In a welding robot's wrist, thin motor wires run along the bend axis through a hollow reducer shaft that spins at up to 5,600 rpm. They need a guard that turns with the wrist, not with the shaft.

Datum: the seat in the wrist body, positive towards the reducer.
- Wrist body: recess 39 mm across and 2.5 deep behind the seat, a 20 mm bore from 0 to 4.5, and two M3 threads on a 30 circle. The recess opens into the channel by which the wires leave.
- Spinning shaft: 17 mm bore, from 6.5 to 51.
- Fixed wire tray: 18 mm hole, from 52.5 to 54.
- The wires, in a braid, need 12 mm. The wrist swings ±135°; a coil outside takes most of the twist, and the rest falls inside.
- Greasy and warm; no load but the wires' rubbing.
- One per robot, 800 robots a year.

Room is the whole problem: 12 mm of wires inside a 17 mm spinning bore. A 16 mm tube with a 13 mm bore leaves 0.5 mm all round to the shaft and a 1.5 mm wall.

Acetal suits both sides of that wall. The wires slide on it as they twist, and if the tube is ever pushed against the shaft it rubs without scoring steel. A slim, true tube with a flange is simple lathe work, and a mould would not pay for 800.

The tube runs to 55 mm, through the tray and 1 mm beyond, so the wires never touch the shaft's end or the tray's edge. Near the seat a 19.9 mm shoulder centres it in the wrist's bore, since the gap to the shaft depends on that. The 38 mm flange is 2.5 mm thick and fills the recess flush with the channel's floor. Two M3 screws hold it; their heads stand 3 mm proud.

The part in CadQuery (millimetres):

```python
"""J5 guard tube. z runs towards the reducer, and the seat in the wrist body lies at z = 33.5.

WRIST_CHANNEL, J5_FACE and J5_GUARD_SEAT are levels on the wrist's y, which runs against z.
"""

import cadquery as cq

CLEARANCE = {3: 3.4, 4: 4.5, 5: 5.5, 6: 6.6, 8: 9, 10: 11, 12: 13.5, 16: 18}

WRIST_CHANNEL = -31
J5_FACE = -38
J5_GUARD_SEAT = WRIST_CHANNEL - 2.5
CHAMFER = 0.4

# flange, spigot and tube
J5_GUARD = (
    cq.Workplane("XY", origin=(0, 0, -WRIST_CHANNEL))
    .circle(38 / 2)
    .extrude(WRIST_CHANNEL - J5_GUARD_SEAT)
    .faces(">Z").edges().chamfer(CHAMFER)
    .faces(">Z").workplane()
    .circle(19.9 / 2)
    .extrude(J5_GUARD_SEAT - J5_FACE)
    .faces(">Z").edges().chamfer(CHAMFER)
    .faces(">Z").workplane()
    .circle(16 / 2)
    .extrude(88.5 + J5_FACE)
    .faces(">Z").workplane()
    .hole(13)
    .faces("<Z or >Z").edges().chamfer(CHAMFER)
)

# The clearance holes in the piece under the heads
J5_GUARD_SCREWS = (
    cq.Workplane("XY", origin=(0, 0, -WRIST_CHANNEL))
    .polarArray(30 / 2, 70, 360, 2)
    .circle(CLEARANCE[3] / 2)
    .extrude(WRIST_CHANNEL - J5_GUARD_SEAT)
)

result = J5_GUARD.cut(J5_GUARD_SCREWS)
```
